A drone's spray boom has two halves that slide in from the sides. The inner end of each needs a tip that finds its way in and sets the half's final position.

The boom is a carbon tube, 16 mm outside and 14 mm inside; the datum is its inner end, on the axis. On the way in it passes two collars with 16.1 mm bores, which the pilot can't see well. When the half is home, a fixed upright M3 screw crosses the axis 5.5 mm beyond the tube's end. The tip must stop against this screw, and the same screw must keep the boom from rolling, so that the nozzles point down to within a degree or so.

The tip stays in the tube for good. Pilots will push the boom home hard. It gets wet with fertiliser. Two per drone, 200 a year.

Guiding calls for a cone, and stopping and aiming for a slot, so the tip is a cone with a forked end. I turn it from 6061-T6, mill the fork and anodise it black.

A 13.9 mm shank, 12 mm long, is bonded into the tube's 14 mm bore. A 16 mm collar, 1 mm thick, covers the tube's end, so the carbon edge can't catch or fray. From there the cone narrows to 10 mm over 11 mm, so the boom may be about 3 mm off centre and still find the collars.

The slot is 3.2 mm wide and 8 mm deep. Its floor lies 4 mm from the tube's end and meets the screw's near side exactly when the half is home. The screw has 0.2 mm of play over some 13 mm of its length, which lets the boom roll by less than a degree. The slot's mouth is chamfered by 1 mm to catch the screw.

The model, in FreeCAD:

```python
"""Boom tip. It is bonded into the tube's inner end, along z. Its cone finds both collars, and its fork the stop screw."""

import FreeCAD as App
import Part
from FreeCAD import Vector

LEAD_IN = 0.5
BOOM_D = 16
BOOM_TIP_L, BOOM_TIP_D, BOOM_SHANK_L, BOOM_SHANK_D, BOOM_FORK_W, BOOM_FORK_L = 12, 10, 12, 13.9, 3.2, 8


def turned(points):
    """Half a section, as a face to revolve."""
    corners = [Vector(x, 0, z) for x, z in points]
    return Part.Face(Part.makePolygon(corners + corners[:1]))


BOOM_TIP_PROFILE = [(BOOM_SHANK_D / 2 - LEAD_IN, BOOM_SHANK_L), (BOOM_SHANK_D / 2, BOOM_SHANK_L - LEAD_IN), (BOOM_SHANK_D / 2, 0), (BOOM_D / 2, 0), (BOOM_D / 2, -1), (BOOM_TIP_D / 2, -BOOM_TIP_L)]

tip = turned([(0, BOOM_SHANK_L), *BOOM_TIP_PROFILE, (0, -BOOM_TIP_L)]).revolve(Vector(0, 0, 0), Vector(0, 0, 1), 360)
fork = Part.makeBox(BOOM_FORK_W, 2 * BOOM_D, BOOM_FORK_L, Vector(-BOOM_FORK_W / 2, -BOOM_D, -BOOM_TIP_L))
tip = tip.cut(fork).Solids[0]
fork_edges = [e for e in tip.Edges if isinstance(e.Curve, Part.Line) and abs(e.CenterOfMass.z + BOOM_TIP_L) < 0.001]
tip = tip.makeChamfer(2 * LEAD_IN, fork_edges)

result = tip
Part.show(result)
```
